- Closes the base end of a 50 mm air cylinder at up to 1.0 MPa.
- Datum: the face that bears on the retaining ring; inward is positive.
- Seat in the barrel: a flared entry that ends at 0.95, then a 50.6 bore, narrowing to 50 by a 30° cone that starts at 3.6.
- The ring's lugs reach in to 40 across. The customer's plate lies at −4.
- Seal: an O-ring of 48 bore and 1.5 cord.
- A rubber bumper, 38 across with a 28 bore, must stay on the inner side without glue. The piston stops against it at 6.5.
- The piston's hub, 24 across, stands 3 mm beyond that stop face, towards the cover.
- Quantity: 3,000 a year.

Everything here is round, so it is turned from 6061-T6 bar. The flange is 4 mm thick, with a matching cone on its inner edge. Its groove is 48.2 across at the floor, which squeezes the 1.5 mm O-ring by a fifth.

The piston's hub reaches in to 3.5, so I bore a 25 mm pocket with its floor at 2. That alone would leave a thin middle. A 33 mm boss on the outside adds 2 mm, makes the floor 4 thick, and still stops 2 mm short of the customer's plate and well inside the ring's lugs. Taken as a 4 mm plate held at its rim, the cover sees 1.24 × 1.0 × 25.3² / 4² = 50 MPa, which this alloy carries easily.

The bumper buttons over a collar 1.5 high that widens from 28 to 29.1, so no glue is needed.

The model, in OpenSCAD:

```openscad
// Rear cover.

$fn = 192;

BORE = 50;
RUNNING = 0.05;  // off the cover's diameter
EDGE_BREAK = 0.3;
ANODISE = 0.03;
ENTRY_ANGLE = 30;
SEAT_D = 50.6;  // lets the 50 piston pass
COVER_D = SEAT_D - RUNNING - ANODISE;
FLANGE_T = 4;
SEAT_STEP = (SEAT_D - BORE) / 2;
SEAT_CONE = SEAT_STEP / tan(ENTRY_ANGLE);
BOSS_D = 33;
BOSS_EDGE_R = 1;
BOSS_ROOT_R = 0.5;
REAR_BOSS_H = 2;
RING_GROOVE_D = 48.2;
RING_GROOVE_W = 2;
RING_GROOVE_Z = 1.2;  // keeps the O-ring past the seat's entry
HUB_POCKET_D = 25;
HUB_POCKET_Z = 2;
BUMPER_BORE = 28;
BUMPER_TAPER = 20;
BUMPER_FLARE = 2 * tan(BUMPER_TAPER);  // of the diameter, for each mm along
COLLAR_H = 1.5;
COLLAR_D = BUMPER_BORE + COLLAR_H * BUMPER_FLARE;
COVER_T = FLANGE_T + COLLAR_H;
ARC_STEPS = 24;
eps = 0.01;

// Points of an arc about c, from angle a to angle b.
function arc(c, r, a, b) =
    [for (i = [0 : ARC_STEPS])
        let (t = a + (b - a) * i / ARC_STEPS)
        c + r * [cos(t), sin(t)]];

// The cover without its hub pocket. The circlip bears on z = 0, and +z points at the piston.
module cover_blank(boss_h) {
    rotate_extrude()
        polygon(concat(
            [[0, -boss_h]],
            arc([BOSS_D / 2 - BOSS_EDGE_R, BOSS_EDGE_R - boss_h], BOSS_EDGE_R, -90, 0),
            arc([BOSS_D / 2 + BOSS_ROOT_R, -BOSS_ROOT_R], BOSS_ROOT_R, 180, 90),
            [
                [COVER_D / 2, 0],
                [COVER_D / 2, RING_GROOVE_Z],
                [RING_GROOVE_D / 2, RING_GROOVE_Z],
                [RING_GROOVE_D / 2, RING_GROOVE_Z + RING_GROOVE_W],
                [COVER_D / 2, RING_GROOVE_Z + RING_GROOVE_W],
                [COVER_D / 2, FLANGE_T - SEAT_CONE],
                [COVER_D / 2 - SEAT_STEP, FLANGE_T],
                [BUMPER_BORE / 2, FLANGE_T],
                [COLLAR_D / 2, COVER_T],
                [0, COVER_T]
            ]
        ));
}

difference() {
    cover_blank(REAR_BOSS_H);
    translate([0, 0, HUB_POCKET_Z])
        cylinder(d = HUB_POCKET_D, h = COVER_T - HUB_POCKET_Z + eps);
    translate([0, 0, COVER_T - EDGE_BREAK - eps])
        cylinder(
            r1 = HUB_POCKET_D / 2 - eps,
            r2 = HUB_POCKET_D / 2 + EDGE_BREAK + eps,
            h = EDGE_BREAK + 2 * eps
        );
}
```
